We need a stiffener under the deck of a robot's pedestal, 120 a year. A post stands on the deck and carries a figure that guests push and pull. The deck is 1.5 mm steel, too thin to hold it alone.

Take the post's centre as datum, x across the cabinet. The cabinet's steel side walls have their inner faces at x = ±250.8 mm. The post's flange is 100 mm square and is held by four M6 screws at (±40, ±40), driven from above through the deck. Nobody can hold a nut below. Cables go down through the centre in a grommet made for a 30 mm hole.

The worst push gives 43 N m at the deck, in any direction. There's 45 mm of free height below the deck. It's indoors, and the whole pedestal is powder coated after joining.

The load is a moment, so the beam should reach both walls and have depth. I fold a channel from 2 mm DC01, which welds to the deck and cabinet: 501.4 mm long, 120 wide and 30 deep, with its flanges down. That leaves 0.1 mm at each wall.

A sideways push bends it with half the moment, 21.5 N m. With the cable hole taken out, the section modulus is about 985 mm³: 22 MPa. A fore-and-aft push is worse. It loads one flange down and the other up by 43 / 0.118 = 364 N. Taken as a simple beam, each half then sees 46 N m on about 493 mm³, or 93 MPa. The welded ends and the deck reduce that.

Four 8.7 mm holes take self-clinching M6 nuts, so the post is screwed down from above. The 30 mm hole suits the grommet. Laser cutting and two bends make the whole shape.

The part in build123d (millimetres):

```python
"""Deck beam."""

import math
from build123d import *

SIDES = (1, -1)


def corners(x, y):
    return [(i * x, j * y) for i in SIDES for j in SIDES]


CLINCH_HOLE = {3: 4.2, 4: 5.4, 6: 8.7}  # self-clinching nuts and standoffs
CABLE_HOLE = 30
FLANGE_SCREWS = corners(40, 40)
CABINET_W = 504
CABINET_T = 1.2
BEAM_W, BEAM_H, BEAM_T = 120, 30, 2


def bend(flat, start, end, angle, thickness):
    """Adds a bend to the edge of a sheet that lies on the plane flat, left of start-end; a positive angle folds up.
    The inner radius is one thickness. Gives the plane of the next flat, with y away from the bend."""
    a, b, up = flat.from_local_coords(start), flat.from_local_coords(end), flat.z_dir
    axis = Axis(a + up * (2 * thickness if angle > 0 else -thickness), (a - b) * math.copysign(1, angle))
    add(Solid.revolve(Face(Wire.make_polygon([a, b, b + up * thickness, a + up * thickness])), abs(angle), axis))
    middle = axis.position + ((a + b) / 2 - axis.position).rotate(Axis((0, 0, 0), axis.direction), abs(angle))
    return Plane(middle, x_dir=a - b, z_dir=up.rotate(Axis((0, 0, 0), axis.direction), abs(angle)))


def holes(points, d):
    """Holes of diameter d in the open sketch."""
    with Locations(*points):
        Circle(d / 2, mode=Mode.SUBTRACT)


def flap(flat, width, length, thickness, hole_points=(), hole_d=0, radius=4):
    """A flange with rounded corners and holes, on the plane that a bend gave."""
    with BuildSketch(flat) as outline:
        Rectangle(width, length, align=(Align.CENTER, Align.MIN))
        fillet(outline.vertices().group_by(Axis.Y)[-1], radius)
        if hole_points:
            holes(hole_points, hole_d)
    extrude(outline.sketch, thickness)


width = BEAM_W
nuts = FLANGE_SCREWS
cable_hole = (0, 0)

t, x, y = BEAM_T, CABINET_W / 2 - CABINET_T - 0.1, width / 2 - 2 * BEAM_T
with BuildPart() as beam:
    with BuildSketch():
        Rectangle(2 * x, 2 * y)
        holes(nuts, CLINCH_HOLE[6])
        holes([cable_hole], CABLE_HOLE)
    extrude(amount=t)
    for side in SIDES:
        flap(bend(Plane.XY, (side * x, side * y), (-side * x, side * y), -90, t), 2 * x, BEAM_H - 2 * t, t)

result = beam.part
```
